This is the sleeve that joins a 28.575 mm shaft, with a full-length 6.35 mm key, to an overload clutch. Positions run along the axis from the outer face of the first bearing.

- Bearing 45 x 75 x 16 at 0 to 16.
- Sliding ring with an internal involute spline, 30 teeth, module 1.75, 20 degrees, profile shift -0.5, minor diameter 50, major 54.6. It moves between 21.9 and 56.4.
- Loose plate, bore 45.1, at 61 to 69, located by the hub at 61.
- Two more such bearings at 69 to 101.

Worst torque is 425 N m. Thrust pushes the bearings outward, with 4,070 N at 0 and 6,700 N at 101. The hub must also stay put endwise on a plain shaft and come off with hand tools. Bearings go on from both ends. Room runs from -25 to 125. Dusty, up to 80 °C. We need 600 a year.

The hub takes torque through a sliding spline and holds thrust between its bearings. I turn it from heat-treated 42CrMo4 bar, then hob, broach and grind it.

The spline runs from 16 to 61, so the ring never leaves it, and its ends locate the first bearing and the plate. Its 46.4 mm roots stand above the 45.01 mm journals, so the hob runs out freely. Teeth are cut 0.12 mm thin to slide.

Grooves for 45 mm retaining rings at 0 and 101 take the thrust: 6,700 N on 165 mm² of groove face is 41 MPa. Beyond them the hub drops to 44.9 mm, so bearings slip on before they press.

The keyway runs right through. Its corner leaves 3.7 mm under a groove, where 425,000 / (2 x 990 mm² enclosed x 3.7 mm) gives a mean of 58 MPa in shear.

Each end has two 5/16-24 holes for set screws, one over the key and one at 90 degrees.

The part in CadQuery (millimetres):

```python
"""Hub, from its end beside the first bearing: that bearing's outer face, the brief's 0, is at z = 19."""

from math import acos, cos, dist, pi, radians, sin, tan
import cadquery as cq

SMALL_BORE, SMALL_WIDTH = 45, 16
HUB_CLIP_GROOVE_D, HUB_CLIP_GROOVE_W, HUB_CLIP_T = 42.5, 1.85, 1.75  # DIN 471, 45
UNF_D = 7.94
TIGHT = 0.01
EDGE = 0.5
END_EDGE = 0.8
HUB_L, BORE, KEY_W, KEY_TOP = 136, 28.59, 6.38, 17.25  # 1-1/8 inch H7 with a 1/4 inch keyway, ANSI B17.1
JOURNAL, SET_FROM_END = SMALL_BORE + TIGHT, 6.35  # the lower end repeats the upper
HUB_END = SMALL_BORE - 0.1  # the bearings slip over the ends, so the spline is in mesh before the press starts
SPLINE_Z, SPLINE_L = 35, 45
MODULE, TEETH, PRESSURE_ANGLE, SHIFT, BACKLASH = 1.75, 30, 20, -0.5, 0.12
SPLINE_D, SPLINE_ROOT = MODULE * (TEETH + 2 * SHIFT + 2), MODULE * (TEETH + 2 * SHIFT - 2.5)
BACKING_L = 8
PISTON_BEARING_Z = SPLINE_Z - SMALL_WIDTH
BACKING_Z = SPLINE_Z + SPLINE_L
FLANGE_BEARING_Z = BACKING_Z + BACKING_L
TOP_CLIP_Z = FLANGE_BEARING_Z + 2 * SMALL_WIDTH
HUB = ([(HUB_END, 0, END_EDGE), (HUB_END, PISTON_BEARING_Z - HUB_CLIP_T), (JOURNAL, PISTON_BEARING_Z), (JOURNAL, SPLINE_Z),
        (SPLINE_D, SPLINE_Z, END_EDGE), (SPLINE_D, BACKING_Z, END_EDGE),
        (JOURNAL, BACKING_Z), (JOURNAL, TOP_CLIP_Z), (HUB_END, TOP_CLIP_Z + HUB_CLIP_T), (HUB_END, HUB_L, END_EDGE)],
       [(BORE, 0, EDGE), (BORE, HUB_L, EDGE)])
HUB_GROOVES = [(JOURNAL, HUB_CLIP_GROOVE_D, z, HUB_CLIP_GROOVE_W) for z in (PISTON_BEARING_Z - HUB_CLIP_GROOVE_W, TOP_CLIP_Z)]


def polar(r, degrees):
    return r * cos(radians(degrees)), r * sin(radians(degrees))


def chamfered(outside, bore):
    """The outside and the bore as (radius, height) points, with their chamfers cut."""
    corners = outside + bore[::-1]
    points = [(c[0] / 2, c[1]) for c in corners]
    cut = [[tuple(a + (b - a) * c[2] / dist(p, q) for a, b in zip(p, q)) for q in (points[i - 1], points[(i + 1) % len(points)])]
           if len(c) == 3 else [p] for i, (c, p) in enumerate(zip(corners, points))]
    return sum(cut[:len(outside)], []), sum(cut[len(outside):], [])[::-1]


def turned(outline, *grooves):
    outside, bore = chamfered(*outline)
    body = cq.Workplane("XZ").polyline(outside + bore[::-1]).close().revolve(360, (0, 0, 0), (0, 1, 0))
    for mouth, floor, z, width in grooves:
        body = body.cut(cq.Workplane("XY", origin=(0, 0, z)).circle(mouth).circle(floor / 2).extrude(width))
    return body


def radial(angle, d, z):
    """The plane of a radial hole's mouth, looking outward."""
    return cq.Plane(origin=(*polar(d / 2, angle), z), xDir=(0, 0, 1), normal=(*polar(1, angle), 0))


def spline_flanks(minor, major, thinner=0):
    """Five points on each flank of the involute spline, anticlockwise; a gap lies on +x."""
    base = MODULE * TEETH / 2 * cos(radians(PRESSURE_ANGLE))
    thickness = MODULE * (pi / 2 + 2 * SHIFT * tan(radians(PRESSURE_ANGLE))) - thinner
    def involute(a): return tan(a) - a
    def half(r): return (thickness / MODULE / TEETH + involute(radians(PRESSURE_ANGLE)) - involute(acos(min(1, base / r)))) * 180 / pi
    radii = [(minor + (major - minor) * i / 4) / 2 for i in range(5)]
    return [[polar(r, (tooth + 0.5) * 360 / TEETH + side * half(r)) for r in radii[::-side]] for tooth in range(TEETH) for side in (-1, 1)]


def spline_section(plane, minor, major, thinner=0):
    flanks = spline_flanks(minor, major, thinner)
    section = plane.moveTo(*flanks[0][0])
    for flank, following in zip(flanks, flanks[1:] + flanks[:1]):
        section = section.spline(flank[1:], includeCurrent=True).radiusArc(following[0], -dist(flank[-1], (0, 0)))
    return section.close()


SET_SCREW_PLACES = [(angle, z) for z in (SET_FROM_END, HUB_L - SET_FROM_END) for angle in (0, -90)]

hub = turned(HUB, *HUB_GROOVES)

teeth = spline_section(cq.Workplane("XY", origin=(0, 0, SPLINE_Z)), SPLINE_ROOT, SPLINE_D + 1, BACKLASH).extrude(SPLINE_L)
gaps = cq.Workplane("XY", origin=(0, 0, SPLINE_Z)).circle(SPLINE_D).extrude(SPLINE_L).cut(teeth)
hub = hub.cut(gaps)

hub = hub.cut(cq.Workplane("XY").box(KEY_TOP, KEY_W, HUB_L, centered=(False, True, False)))

for angle, z in SET_SCREW_PLACES:
    hub = hub.cut(cq.Workplane(radial(angle, JOURNAL, z)).circle(UNF_D / 2).extrude(-JOURNAL / 4))

result = hub
```
